Front panel of a robot's small character head; it holds the two eyes and the lamp board behind them. Datum: midway between the eyes, at the head's front rim; x across, y up, z forward.

- It is glued into a recess 2.6 mm deep. Below y = -1 the recess belongs to the head's shell, which takes the glue; above, it belongs to the hood, which must still lift off and gets none. The recess has radius 43.8 about (0, -5), running into radius 10.8 about (±32.5, -22.5), with a ledge 0.8 mm wide behind it.
- Eye lenses: upright ovals of 25 x 11.6 mm at x = ±21.3, y = 0, put in from behind and glued. Each has a rim 1.5 mm wider all round and 1.2 mm thick.
- Lamp board: 58 x 18 x 1.6 mm, centred at y = 3, front face at z = -9, held by two 2.2 x 6.5 mm tapping screws at x = ±11. No light may show except through the eyes.
- The front is what visitors look at.
- 200 a year.

The visible side has to be even, so the panel is printed face down in black PETG; the bed gives the front its surface, and everything else grows from the back.

The panel is 2 mm thick and lies 0.6 mm behind the rim, which hides its edge. Its outline is 0.2 mm smaller than the recess all round, for the printer's spread and, in the shell, for glue. In the hood the gap stays dry, so that the hood lifts off; there the ledge, which the panel overlaps by 0.6 mm, covers the gap from behind.

The eye slots are 25.4 x 12 mm, 0.2 mm larger than the lenses on every side. The lens rims overlap them from behind, so a lens cannot fall out forward and no light leaks past its edge.

Two posts, 5.5 mm across and 6.4 mm high, carry the lamp board. Behind the 1.2 mm lens rims this leaves 5.2 mm for the lamps. The posts' 1.8 mm holes are 6 mm deep; the screws enter 4.9 mm, and the full 2 mm of panel stays closed in front.

The model, in CadQuery:

```python
"""Face plate. x across, y up, z forward: so DOWN (-z) points to the head's back, and BACK (+y) points up."""

import math
import cadquery as cq

HEAD_FRONT = [(-32.5, -22.5, 12), (32.5, -22.5, 12), (0, -5, 45)]
HEAD_WALL = 2
FACE_THICK, FACE_SUNK, FACE_LEDGE = 2, 0.6, 1
EYE_X = 21.3
EYE_LONG = 25
EYE_WIDE = 11.6
BOARD_AT = 3
BOARD_BACK = -9
BOARD_SCREWS = [(s * 11, BOARD_AT) for s in (1, -1)]

back = -FACE_SUNK - FACE_THICK
inset = HEAD_WALL - FACE_LEDGE + 0.4

# The outline is a belt round three circles, symmetric about x = 0
(x0, y0, r0), (x1, y1, r1) = [(x, y, r - inset) for x, y, r in HEAD_FRONT[1:]]
a = math.atan2(y1 - y0, x1 - x0) - math.acos((r0 - r1) / math.hypot(x1 - x0, y1 - y0))
middle = (a - math.pi / 2) / 2
corner_x, corner_y = x0 + r0 * math.cos(middle), y0 + r0 * math.sin(middle)
low_x, low_y = x0 + r0 * math.cos(a), y0 + r0 * math.sin(a)
high_x, high_y = x1 + r1 * math.cos(a), y1 + r1 * math.sin(a)

face = (
    cq.Workplane("XY", origin=(0, 0, back))
    .moveTo(-x0, y0 - r0)
    .lineTo(x0, y0 - r0)
    .threePointArc((corner_x, corner_y), (low_x, low_y))
    .lineTo(high_x, high_y)
    .threePointArc((0, y1 + r1), (-high_x, high_y))
    .lineTo(-low_x, low_y)
    .threePointArc((-corner_x, corner_y), (-x0, y0 - r0))
    .close()
    .extrude(FACE_THICK)
)

eyes = (
    cq.Workplane("XY", origin=(0, 0, back))
    .pushPoints([(s * EYE_X, 0) for s in (1, -1)])
    .slot2D(EYE_LONG + 2 * 0.2, EYE_WIDE + 2 * 0.2, 90)
    .extrude(-back)
)

board = cq.Workplane("XY", origin=(0, 0, BOARD_BACK)).pushPoints(BOARD_SCREWS)
posts = board.circle(5.5 / 2).extrude(back - BOARD_BACK)
holes = (
    cq.Workplane("XY", origin=(0, 0, BOARD_BACK))
    .pushPoints(BOARD_SCREWS)
    .circle(1.8 / 2)
    .extrude(6)
)

result = face.cut(eyes).union(posts).cut(holes)
```
